On a tricopter, a round electronics deck 82 mm across is held to the frame by four M3 standoffs 12 mm long, and this part lies between deck and standoffs and reaches back to carry the radio receiver. From the deck's centre, with y forward, the standoffs are at (±14, ±29), and the receiver, 43 mm across the craft, 21 long and 13 high on a 1 mm pad, is centred at y = -67, under a boom 15 mm from this part's face. The battery strap, 15 wide, is wound round the boom and this part, centred at y = -48.7. Screw heads 5.6 across and 2.4 high bear on the deck at (0, ±31.8) and (±23.3, ±28.8), and a frame screw's tip ends 3 mm from this part's face at (0, -32); one is needed, for dry weather.

The receiver weighs about 10 g. The strap pulls harder: drawn to 20 N a side, it bends the strip with 40 N, 20 mm behind the rear standoffs. On the 30 mm of width left between the holes there, that is 18 MPa. Hardwood plywood bears 40 or more along its face grain, but far less across it, so the face grain runs lengthwise. Clearances then shape this strip more than strength does. It is routed from 3 mm plywood, 40 wide and 123 long, from 39 ahead of the deck's centre to 84 behind, which is 6.5 past the receiver. Receiver and pad take 14 of the 15 mm under the boom, and the strap's pull bends the strip by about 0.4 of the last one, at 10 GPa along the grain.

The width keeps 0.5 mm clear of the outer screw heads. The two heads on the centre line fall inside the strip, so they sit in 6.5 mm holes. On top of the plywood, the rear one would come within 0.6 mm of the frame screw's tip. Sunk onto the deck, it clears by 3.6. The standoff screws get 3.4 holes, and the corners are rounded to 6.

The part in FreeCAD (millimetres):

```python
"""Tongue."""

import math

import FreeCAD as App
import Part
from FreeCAD import Vector

SIDES = (-1, 1)
M3_CLEAR = 3.4
PLY = 3
STEM_W = 40
TONGUE_FRONT = 39  # from the deck's centre
TONGUE_BACK = -84
TONGUE_CORNER = 6
HEAD_HOLE = 6.5  # sinks a board screw's head, clear of the rear frame screw's tip
STANDOFFS = [(sx * 14, sy * 29) for sx in SIDES for sy in SIDES]  # about the deck's centre and clear of the controller
BOARD_HOLES = 45
BOARD_SCREW_R = BOARD_HOLES / math.sqrt(2)
CENTRE_BOARD_SCREWS = [(0, s * BOARD_SCREW_R) for s in SIDES]

tongue = Part.makeBox(STEM_W, TONGUE_FRONT - TONGUE_BACK, PLY, Vector(-STEM_W / 2, TONGUE_BACK, 0))
corners = [e for e in tongue.Edges if e.BoundBox.ZLength > PLY / 2]
tongue = tongue.makeFillet(TONGUE_CORNER, corners)

holes = [Part.makeCylinder(M3_CLEAR / 2, PLY + 2, Vector(x, y, -1)) for x, y in STANDOFFS]
holes += [Part.makeCylinder(HEAD_HOLE / 2, PLY + 2, Vector(x, y, -1)) for x, y in CENTRE_BOARD_SCREWS]
tongue = tongue.cut(holes)

result = tongue
Part.show(result)
```
